The feed screw of a small tailstock pushes back against this cap when the centre is loaded. Datum: the rear face of the tailstock's block, on the screw's axis.
- Block face: 50 mm wide, two M5 threads at 20.5 mm to either side, 8 mm of thread used. A 32 mm bore opens in it on the axis; the guide sleeve in the bore ends 0.5 mm inside the face.
- The screw's collar, 18 mm across, turns between 0 and 3 mm.
- Behind it sits a pressed bronze bush: flange 20 x 1 mm, body 15.03 mm across and 6 mm long. The flange takes the collar's thrust.
- A washer on the screw runs at 10.1 mm and needs a flat stop at 10 mm to limit end play.
- Handwheel hub from 18.5 mm.
- Thrust 180 N. Workshop dust and mist.
- Make 2,000 a year.

180 N is a light load, only 90 N on each screw, so the neighbours set the sizes and 6061-T6 is strong enough. The cap is a plain milled block, 50 x 36 x 10 mm.

Its height closes the block's 32 mm bore. A cap 30 mm high would leave a slit up to 1 mm high open above and below, and dust and mist could pass the sleeve's end to the feed screw. At 36 mm it covers the bore with 2 mm to spare at top and bottom.

Its thickness follows from the stack: 3 mm of collar, 1 mm of bush flange and 6 mm of bush body. The bush's end then lies flush with the back face and stops the washer.

A 21 mm counterbore, 4 mm deep, takes collar and flange, with 1.5 mm round the turning collar. It leaves 7.5 mm of metal above and below. The bush presses into a 15 mm bore behind it, and the thrust passes from its flange into the counterbore's floor.

The two 5.5 mm screw holes stay 7.25 mm from the counterbore. Their heads rest on the back face, clear of the handwheel's hub.

The part in CadQuery (millimetres):

```python
"""Rear cap."""

import cadquery as cq

CLEAR = {2.5: 2.9, 4: 4.5, 5: 5.5, 6: 6.6, 8: 9}
CAP_W = 50
CAP_H = 36  # covers the block's 32 mm bore
CAP_T = 10
CAP_SCREW_Y = 20.5
CAP_SINK_D = 21
CAP_SINK = 4
BUSH_D = 15
EDGE = 0.3

# half section of the stepped bore, with a lead-in on each edge
bore = (
    cq.Workplane("XZ")
    .polyline([
        (0, 0),
        (CAP_SINK_D / 2 + EDGE, 0),
        (CAP_SINK_D / 2, EDGE),
        (CAP_SINK_D / 2, CAP_SINK),
        (BUSH_D / 2 + EDGE, CAP_SINK),
        (BUSH_D / 2, CAP_SINK + EDGE),
        (BUSH_D / 2, CAP_T - EDGE),
        (BUSH_D / 2 + EDGE, CAP_T),
        (0, CAP_T),
    ])
    .close()
    .revolve(360, (0, 0), (0, 1))
)

cap = (
    cq.Workplane("XY")
    .box(CAP_W, CAP_H, CAP_T, centered=(True, True, False))
    .faces(">Z").edges().chamfer(EDGE)
    .cut(bore)
    .faces(">Z").workplane(origin=(0, 0, CAP_T))
    .pushPoints([(-CAP_SCREW_Y, 0), (CAP_SCREW_Y, 0)])
    .hole(CLEAR[5])
)

result = cap
```
